Please design the pull for a clear cabinet door, opened several times a day with wet or gloved fingers. The pane is 5 mm acrylic. Take the datum on its front face, midway between two 4.5 mm holes that lie 16 mm above and 16 mm below. M4 screws come through them from behind and stand 5.5 mm out of the front face.

The pane's free edge is 13 mm to the right of the datum, and the fixed cabinet corner begins at 15.5 mm. The hinge is on the far left. A magnet holds the door shut, and it takes a pull of about 23 N here to open it. Fingers should come from the left. We make 120 doors a year, one handle each.

The fingers need a hook that opens to the left, with room for a glove. The handle stands 22 mm off the pane and ends in a lip 6 mm thick. The lip reaches 10 mm past the base, with 16 mm between it and the pane.

The lip overhangs the neck by 17 mm and is 52 mm high at its root. At 23 N the stress there is 23 x 17 / (52 x 6² / 6) = 1.3 MPa, so a hard yank does no harm either.

The lip and the insert holes open in different directions, so a mould would need a slide, and 120 a year don't pay for one. Printing PA12 in powder makes both without tool or support, and the handle is dyed black. The base is 26 mm wide and ends flush with the pane's edge. Two 5 mm holes, 7.5 mm deep, take melted-in M4 inserts, because screws straight into nylon would wear their threads. The lip's outer corners are cut back.

The part in build123d (millimetres):

```python
"""Door handle. Stands on the pane, with a lip for the fingers."""

import math
from build123d import *

HANDLE_SCREW_ZS = (-16, 16)
UP = (Align.CENTER, Align.CENTER, Align.MIN)


def corner_arcs(corners):
    """For each corner (x, y[, radius]) of a closed outline: where its round starts and ends, and its centre. A negative radius is a chamfer."""
    arcs = []
    for before, (x, y, *r), after in zip([corners[-1], *corners], corners, [*corners[1:], corners[0]]):
        p, radius = Vector(x, y), r[0] if r else 0
        a, b = (Vector(before[:2]) - p).normalized(), (Vector(after[:2]) - p).normalized()
        half = math.radians(a.get_angle(b)) / 2
        leg = radius / math.tan(half) if radius > 0 else -radius
        arcs.append((p + a * leg, p + b * leg, p + (a + b).normalized() * radius / math.sin(half) if radius > 0 else None))
    return arcs


def outline(corners, plane=Plane.XY):
    """The face inside such an outline, on a plane."""
    arcs, edges = corner_arcs(corners), []
    for (start, end, centre), (onward, *_) in zip(arcs, [*arcs[1:], arcs[0]]):
        if centre is not None:
            edges.append(Edge.make_three_point_arc(start, centre + ((start + end) / 2 - centre).normalized() * (start - centre).length, end))
        elif (end - start).length > 1e-6:
            edges.append(Edge.make_line(start, end))
        if (onward - end).length > 1e-6:
            edges.append(Edge.make_line(end, onward))
    return plane * Face(Wire(edges))


def prism(corners, low, high, plane=Plane.XY, mode=Mode.ADD):
    extrude(outline(corners, plane.offset(low)), high - low, dir=plane.z_dir, mode=mode)


def rounds(spots, diameter, low, high, plane=Plane.XY, mode=Mode.ADD):
    with Locations(*[Location(plane) * Pos(x, y, min(low, high)) for x, y in spots]):
        Cylinder(diameter / 2, abs(high - low), align=UP, mode=mode)


def holes(spots, diameter, low, high, plane=Plane.XY):
    rounds(spots, diameter, low, high, plane, Mode.SUBTRACT)


with BuildPart() as handle:
    prism([(13, 0), (-13, 0), (-13, -8, 2), (-6, -11, 3), (-6, -16, 2), (-23, -16, 1), (-23, -22, 1), (8, -22, 2), (13, -17, 2)], -26, 26)
    prism([(13, 26, 2), (-14, 26, 2), (-23, 17, 2), (-23, -17, 2), (-14, -26, 2), (13, -26, 2)], 0, 22, Plane.XZ, Mode.INTERSECT)
    holes([(0, z) for z in HANDLE_SCREW_ZS], 5, 0, 7.5, Plane.XZ)

result = handle.part
```
